Each side of a machinery skate has an open bay with two rollers and their gears. It needs a lid that keeps swarf out and comes off for greasing.

From the skate's centre, with heights from the floor:
- The deck's edge stands 178 out and rises 12 mm above the bay's rim.
- The rim is at height 140. The side plate's outer face is 310 out, and the end plates' outer faces are at ±240.
- M5 threads in the rim: 188 and 305 out, each at ±235.
- Two supports lie level with the rim: a 6 mm wall along the bay, 195 to 201 out, and a flat tie across the middle, from that wall to the side plate.
- Roller tops reach height 135.
- Slings and chains are dragged across it. Scratches must not rust.
- Left and right should share one part.

Yearly need: 600.

Scratches rule out a painted lid, so this is 1.5 mm stainless 304, laser-cut and polished. It stays flat: the rim, the lengthwise wall and the middle tie carry it, so it needs no folds.

The plate is 131.5 × 480 mm. It starts 0.5 mm from the deck's edge and ends flush with the side plate and end plates, so a sling finds no overhang to catch. The corners have a 2 mm radius. The upper edges are rounded to 0.5 mm before polishing, because a square laser-cut edge can nick a textile sling or a hand; the lower edges are deburred.

Left open, the 0.5 mm gap above the gears would let finer swarf fall in. A bead of neutral-curing silicone sealant closes it, laid along the deck's edge once the lid is screwed down. The bead is 4 mm wide, which keeps it clear of the inner screws' heads; it is cut for greasing and laid anew afterwards.

Four 5.5 mm holes match the threads in the rim. The outer two sit 5 mm from the long edge, because the thread runs down the middle of a 10 mm side plate.

The hole pattern is the same at both ends. Turned end for end, the lid fits the other side, so one drawing and one stock item serve both.

The part in build123d (millimetres):

```python
"""Bay cover, as fitted on the left (+x). x and y run from the skate's centre; z = 0 is the rim, 140 above the floor."""

from build123d import *

ENDS = (-1, 1)  # front, rear
HALF_W, HALF_L = 310, 240
PLATE = 10
DECK_HALF_W = 178
COVER_T, COVER_GAP, COVER_EDGE = 1.5, 0.5, 0.5  # the gap is sealed with silicone once the lid is screwed down
COVER_SCREW_X = (188, HALF_W - PLATE / 2)
COVER_SCREW_Y = HALF_L - PLATE / 2
CLEAR = {3: 3.4, 4: 4.5, 5: 5.5, 6: 6.6, 8: 9, 10: 11}
BOTTOM = (Align.CENTER, Align.CENTER, Align.MIN)
CUT = Mode.SUBTRACT


def block(x0, x1, y0, y1, z0, z1, mode=Mode.ADD):
    with Locations(((x0 + x1) / 2, (y0 + y1) / 2, (z0 + z1) / 2)):
        Box(abs(x1 - x0), abs(y1 - y0), abs(z1 - z0), mode=mode)


def drill(seats, d, depth):
    """Holes that run down from each seat, square to it."""
    with Locations(*[seat * Pos(0, 0, -depth) for seat in seats]):
        Cylinder(d / 2, depth, align=BOTTOM, mode=CUT)


def through(points, d, thick=PLATE):
    drill([Pos(x, y, thick) for x, y in points], d, thick)


with BuildPart() as cover:
    block(DECK_HALF_W + COVER_GAP, HALF_W, -HALF_L, HALF_L, 0, COVER_T)
    fillet(cover.edges().filter_by(Axis.Z), 2)
    fillet(cover.edges().group_by(Axis.Z)[-1], COVER_EDGE)  # for slings and hands
    through([(x, end * COVER_SCREW_Y) for x in COVER_SCREW_X for end in ENDS], CLEAR[5], COVER_T)

result = cover.part
```
